One layer of a servo motor's stator core. The core is 79.8 mm long and carries twelve coils, one to a tooth, around an eight-pole magnet rotor.

- The field alternates at 270 Hz; iron loss must stay low.
- Rotor: 42.1 mm across, bandage included.
- Housing: 80 mm bore, +0.020/-0.005, fitted at 200 °C. The core must still be tight when both are at 150 °C. The die's wear may add up to 0.085 mm to the outside.
- Coils: wound in place from the bore by a needle 2 mm across, which needs a lane of 2.6 mm between neighbouring coils.
- End insulators: one on each end of the core, each with three 2.02 mm pegs, 36.8 mm from the axis. Seen from one end the pegs stand at 45°, 135°, 255° and at 45°, 135°, 285°. The insulators shrink by an uncertain amount, and the pegs must still centre them.

With 228 layers to a motor, 2.74 million are needed a year.

Eddy-current loss grows with the square of thickness, so at 270 Hz the sheet is 0.35 mm M270-35A. At 2.74 million a year it comes from a progressive die.

The outside is 80.16 mm, +0.085/-0.010. Its smallest fit in the housing, 80.15 in 80.02, is 0.13 mm, and aluminium outgrows steel by 0.114 mm at 150 °C, so the core stays tight. The 43 mm bore leaves a gap of 0.45 mm to the rotor.

Twelve teeth, 6.4 mm wide, have parallel sides, so the slots widen outward and give the coils room there. The slot openings are 3.2 mm and pass the 2 mm needle. The ring behind the coils' slots is 3.2 mm at its thinnest.

Four radial slots, 2 x 2.6 mm, serve both insulators, which share two of them. Their flanks centre the pegs, and 0.3 mm at each end takes up the moulding's shrinkage. They lie behind teeth, where the flux parts to both sides.

The model, in CadQuery:

```python
"""Stator sheet."""

from math import cos, radians, sin, tan
import cadquery as cq

STATOR_D, STATOR_BORE, SHRINK_FIT, TEETH = 80, 43, 0.16, 12
SHEET_T = 0.35
TOOTH_W, TIP_AT, YOKE_AT, SLOT_OPENING, SLOT_R = 6.4, 22.6, 35.6, 3.2, 0.5
PEG_AT = 36.8
PEG_SLOT_W = 2
PEG_SLOT_L = 2.6
PEG_ANGLES = (45, 135, 255)


def drop(length, angle):
    return length * tan(radians(angle))


HALF_SLOT = 180 / TEETH


def turned_by(corner, angle):
    c, s = cos(radians(angle)), sin(radians(angle))
    return (corner[0] * c - corner[1] * s, corner[0] * s + corner[1] * c)


def beside_slot(u, gap):
    """How far from a tooth's middle line lies a point that is gap from the slot's middle line."""
    return drop(u, HALF_SLOT) - gap / cos(radians(HALF_SLOT))


def slot_wall():
    """The wall of the slot about +x, from one tooth's tip round to the other's."""
    flank = [(TIP_AT, beside_slot(TIP_AT, SLOT_OPENING / 2)), (TIP_AT, TOOTH_W / 2), (YOKE_AT, TOOTH_W / 2)]
    lower = [turned_by(p, -HALF_SLOT) for p in flank]
    return lower + [(YOKE_AT / cos(radians(HALF_SLOT)), 0)] + [(x, -y) for x, y in reversed(lower)]


def slot_corners():
    return [(STATOR_BORE / 2 - 2, -SLOT_OPENING / 2), *slot_wall(), (STATOR_BORE / 2 - 2, SLOT_OPENING / 2)]


PEG_SLOT_ANGLES = sorted({*PEG_ANGLES, *[(180 - a) % 360 for a in PEG_ANGLES]})  # the front insulator faces the other way

# all corners are rounded but those along the slot's opening
slot = (
    cq.Workplane("XY")
    .polyline(slot_corners())
    .close()
    .extrude(SHEET_T)
    .edges("|Z")
    .filter(lambda e: abs(abs(e.Center().y) - SLOT_OPENING / 2) > 0.01)
    .fillet(SLOT_R)
)
peg_slot = cq.Workplane("XY").center(PEG_AT, 0).slot2D(PEG_SLOT_L, PEG_SLOT_W).extrude(SHEET_T)

sheet = (
    cq.Workplane("XY")
    .circle((STATOR_D + SHRINK_FIT) / 2)
    .circle(STATOR_BORE / 2)
    .extrude(SHEET_T)
)
for i in range(TEETH):
    sheet = sheet.cut(slot.rotate((0, 0, 0), (0, 0, 1), i * 360 / TEETH))
for a in PEG_SLOT_ANGLES:
    sheet = sheet.cut(peg_slot.rotate((0, 0, 0), (0, 0, 1), a))

result = sheet
```
